- Fixed to a moving crosshead, it pushes hand-set stops, on the way up and on the way down. They are clamped to an upright rod, which slides with them and opens a limit switch.
- Datum: the rod's axis, 12 mm in front of the crosshead's flat face. The rod is 7.94 mm in diameter and must pass freely.
- The stops are 19 mm square, centred on the rod, and resist with 40 N.
- To the left, the crosshead steps forward 15 mm from the axis, with an 8 mm fillet in the corner.
- To the right, its face is flat and can be drilled as far as a grease nipple 68 mm from the axis.
- A rib of the column cover passes 23 mm in front of the face.
- Speed up to 8.3 mm/s, indoors, 150 a year.

A finger beside the rod would push the stops off-centre and bend the rod. This striker surrounds the rod, so it pushes all round it. Its 10 mm hole leaves 1 mm of air on every side.

The fillet sets the left end. It begins 7 mm from the rod's axis, so the block ends there and keeps a 2 mm wall beside the hole. Fixing is therefore all on the right, where two M4 screws pass through the block at 23 and 39 mm from the axis. The 40 N acts 31 mm from their middle, which loads each screw with less than 100 N.

Aluminium flat bar, 19.05 x 12.7 mm, suits as it comes. Its width keeps a 2 mm wall in front of the hole and leaves room for low screw heads behind the rib. Top and bottom are the striking faces. It is sawn to 54 mm and drilled in a jig.

CAD program (CadQuery, mm):

```python
"""Limit striker. The rod's axis is x = 245, y = -52; the crosshead's face is y = -40, and z = 0 is at mid-height."""

import cadquery as cq

CLEAR = {3: 3.4, 4: 4.5, 5: 5.5, 6: 6.6, 8: 9, 10: 11, 12: 13.5}
GROOVES = (245, 302)
NECK_Y = 40
LIMIT_X = GROOVES[0]
LIMIT_Y = -52
STRIKER_BORE = 10
STRIKER_W = 19.05
STRIKER_T = 12.7
STRIKER_SCREWS = (268, 284)

x0, x1 = LIMIT_X - 7, STRIKER_SCREWS[1] + 8

part = (
    cq.Workplane("XY")
    .box(x1 - x0, STRIKER_W, STRIKER_T, centered=(False, False, True))
    .translate((x0, -NECK_Y - STRIKER_W, 0))
    .copyWorkplane(cq.Workplane("XY", origin=(LIMIT_X, LIMIT_Y, STRIKER_T / 2)))
    .hole(STRIKER_BORE)
    .copyWorkplane(cq.Workplane("ZX", origin=(0, -NECK_Y, 0)))
    .pushPoints([(0, x) for x in STRIKER_SCREWS])
    .hole(CLEAR[4])
)

result = part
```
